A spray boom on a drone folds 90 degrees to the rear. This fork holds its hinge.

Datum: where the boom's axis meets the carrier's face. x runs out along the boom, y to the rear, z up, mm.
- The carrier's face leans 10.5 degrees, its top inboard. Two M4 screws, 6 above and below the datum along the face, reach 8 in, square to it.
- The boom ends in a 16 x 16 block from x = 19 to 51, its long edges rounded to 4.5, with upright holes at x = 40 (hinge) and x = 26 (lock).
- Hinge: shoulder screw 6 x 20, thread M5 x 9.5.
- Lock: hand screw M4 x 25, collar 8 across and 6 high. It must hold the boom open and folded.
- Both end positions need a stop.
- Room in y: −40 to +20.
- Load: 3.4 N m of downward bending, from the boom's weight in a landing at three times weight.
- Used in chemical spray; 120 a year.

Two cheeks, a web and a stop in one piece keep the hinge stiff, so the fork is milled from 6061-T6 and anodised. Its back is cut at 10.5 degrees and tapped M4, so it sits flat on the carrier while the boom keeps its own angle.

The slot is 16.2 mm high for the 16 mm block. It starts at x = 15, because the block's tail sweeps back to 17.5. The lower cheek is 10 mm thick, for the M5 and M4 threads. The upper one is 3.5 mm; it steadies the shoulder screw and lets the lock's collar through an 8.5 mm hole.

One 4 mm wall on the rear side makes both stops. Its flank meets the open block, and its end at x = 32 meets the folded one. A wing on the front side carries a second lock hole, 14 mm from the hinge. With the boom open, the loaded block tips on the lower cheek's end, 22.5 mm from the lock, so 3.4 N m puts about 150 N on the lock screw.

The part in CadQuery (millimetres):

```python
"""Right fork."""

import math
import cadquery as cq

SIDES = (1, -1)
G18 = 9.73  # pipe thread G1/8, ISO 228
TAP_DRILL = {3: 2.5, 4: 3.3, 5: 4.2, 6: 5, 10: 9, G18: 8.8}
M4_DEPTH, TAP_RUN_OUT = 9.5, 1.5
LEAD_IN = 0.5  # chamfer at the mouth of the slot
LEG_SPLAY = 12.5
BOOM_RISE = 2
CARRIER_SCREW_Z = 6
KNUCKLE = 16
KNUCKLE_PLAY = 0.2
FORK_LENGTH, FORK_THROAT, FORK_TOP, FORK_BOTTOM, FORK_WALL, FORK_FILLET = 49, 15, 11.7, -18, 4, 4.2
FORK_SLOT, FORK_LEAN, FORK_WING = KNUCKLE + KNUCKLE_PLAY, LEG_SPLAY - BOOM_RISE, 7
BOOM_LOCK_X = 26
BOOM_PIVOT_X = 40
BOOM_PIVOT_HOLE = 6.05
BOOM_LOCK_R = BOOM_PIVOT_X - BOOM_LOCK_X
BOOM_LOCK_HOLE = 8.5


def fork_locks(hand):
    """Where the lock screw stands with the boom open, and folded."""
    return [(BOOM_LOCK_X, 0), (BOOM_PIVOT_X, -hand * BOOM_LOCK_R)]


hand = 1

angle = math.radians(FORK_LEAN)
lean, half, wing = math.tan(angle), KNUCKLE / 2, BOOM_LOCK_R + FORK_WING
width = wing + half + FORK_WALL

fork = (
    cq.Workplane("XZ", origin=(0, -wing, 0))
    .polyline([
        (-FORK_BOTTOM * lean, FORK_BOTTOM),
        (FORK_LENGTH - 4, FORK_BOTTOM),
        (FORK_LENGTH, FORK_BOTTOM + 4),
        (FORK_LENGTH, FORK_TOP),
        (-FORK_TOP * lean, FORK_TOP),
    ])
    .close()
    .extrude(-width)
)
for start, depth in ((FORK_THROAT, wing + half), (BOOM_PIVOT_X - half, width)):
    gap = (
        cq.Workplane("XY")
        .box(FORK_LENGTH, depth, FORK_SLOT, centered=False)
        .edges("|Y")
        .fillet(FORK_FILLET)
        .translate((start, -wing, -half))
    )
    fork = fork.cut(gap)

mouth = cq.selectors.BoxSelector(
    (FORK_LENGTH - 0.1, -wing, -half - 1), (FORK_LENGTH + 0.1, width - wing, half + 1)
)
fork = fork.edges("|Y").edges(mouth).chamfer(LEAD_IN)

fork = fork.cut(
    cq.Workplane("XY")
    .box(FORK_LENGTH, wing - half, FORK_LENGTH, centered=(False, False, True))
    .translate((BOOM_PIVOT_X - FORK_WING - FORK_LENGTH, -wing, 0))
)

fork = (
    fork.copyWorkplane(cq.Workplane("XY"))
    .pushPoints(fork_locks(hand)).circle(BOOM_LOCK_HOLE / 2).cutBlind(FORK_TOP)
    .pushPoints(fork_locks(hand)).circle(2).cutBlind(FORK_BOTTOM)
    .pushPoints([(BOOM_PIVOT_X, 0)]).circle(BOOM_PIVOT_HOLE / 2).cutBlind(FORK_TOP)
    .pushPoints([(BOOM_PIVOT_X, 0)]).circle(2.5).cutBlind(FORK_BOTTOM)
)

back = cq.Plane(origin=(0, 0, 0), xDir=(0, 1, 0), normal=(-math.cos(angle), 0, -math.sin(angle)))
fork = (
    fork.copyWorkplane(cq.Workplane(back))
    .pushPoints([(0, side * CARRIER_SCREW_Z) for side in SIDES])
    .cboreHole(TAP_DRILL[4], 4, M4_DEPTH, M4_DEPTH + TAP_RUN_OUT)
)

result = fork
```
